The monitor of a hospital cart must stand in front of an upright column with room for cables between them. Your part joins the two.

Datum is the monitor's middle, on the column's centre line.
- Monitor: VESA 100, four M4 threads. Its back is 95 mm in front of the column's face. It weighs 5.7 kg.
- Column: 174 mm wide, 54 mm deep, with M6 threads in the middle of both sides, 45 mm above and below the datum. It ends 72 mm above the datum.
- Power and video leads leave the column's front through a 48 mm grommet, 95 mm below the datum. They need a free way to the monitor.

Somebody will push the cart by its screen, so reckon with 150 N sideways. The angle is fixed. Edges are within reach of hands. One per cart, 100 carts a year.

A U of 3 mm sheet spans the gap with one piece. Its web lies against the monitor, and its two arms run back along the column's sides. Inside it is 174 mm wide, so the arms fit flat on the column and the screws need no spacers.

Weight is no issue, as the arms stand 130 mm high on edge. The sideways push decides. It draws one arm off the column's side, so that arm is free as far as its screws, 119 mm behind the web. Even if one arm took the whole push, it would bend with 150 x 119 / 2 = 8,925 N mm. Less the two screw holes, its section has (130 - 2 x 6.6) x 3² / 6 = 175 mm³, which makes 51 MPa. Aluminium 5052-H32 stands that easily and bends without cracking.

At 130 mm high, the bracket ends 7 mm below the column's top and 6 mm above the grommet, so the leads pass underneath. The blank is laser-cut with all eight holes and bent twice. It is then tumbled to take the edges off, and powder coated.

The part in FreeCAD (millimetres):

```python
"""Monitor bracket, in the cart's axes: x = 0 is the column's centre line, y runs to the rear and z up from the floor. The datum, the monitor's middle, is at z = 1428."""

import FreeCAD as App
import Part
from FreeCAD import Vector

BACK_Y = 263
COLUMN_W = 174
COLUMN_D = 54
COLUMN_Y = BACK_Y - COLUMN_D / 2
MONITOR = (565, 42, 348)
MONITOR_Y = 72
MONITOR_Z = 1428
VESA = 100  # VESA MIS-D
YOKE_T, YOKE_H, YOKE_PITCH = 3, 130, 90  # monitor bracket
BACK = Vector(0, 1, 0)
CLEAR = {3: 3.4, 4: 4.5, 5: 5.5, 6: 6.6, 8: 9}


def pattern(at, w, d):
    return [(at[0] + x * w / 2, at[1] + y * d / 2) for x in (-1, 1) for y in (-1, 1)]


def bore(at, into, d, depth):
    """A hole from at, along into."""
    return Part.makeCylinder(d / 2, depth + 1.5, at - into, into)


YOKE_SCREW_ZS = [MONITOR_Z + k * YOKE_PITCH / 2 for k in (-1, 1)]
MONITOR_BACK = MONITOR_Y + MONITOR[1]

x, y = COLUMN_W / 2 + YOKE_T, COLUMN_Y + 16


def block(inset, r):
    """A block as high as the bracket, inset from its outer faces, with its two front upright edges rounded."""
    front = MONITOR_BACK + inset
    box = Part.makeBox(2 * (x - inset), y - MONITOR_BACK, YOKE_H, Vector(-x + inset, front, MONITOR_Z - YOKE_H / 2))
    edges = [e for e in box.Edges
             if abs(e.CenterOfMass.y - front) < 1e-6 and abs(e.CenterOfMass.z - MONITOR_Z) < 1e-6
             and e.BoundBox.ZLength > YOKE_H / 2]
    return box.makeFillet(r, edges)


# a bent sheet: the bends have an inner radius of YOKE_T
bracket = block(0, 2 * YOKE_T).cut(block(YOKE_T, YOKE_T))

holes = [bore(Vector(u, MONITOR_BACK, z), BACK, CLEAR[4], YOKE_T) for u, z in pattern((0, MONITOR_Z), VESA, VESA)]
holes += [bore(Vector(k * x, COLUMN_Y, z), Vector(-k, 0, 0), CLEAR[6], YOKE_T) for k in (-1, 1) for z in YOKE_SCREW_ZS]

result = bracket.cut(holes).removeSplitter()
Part.show(result)
```
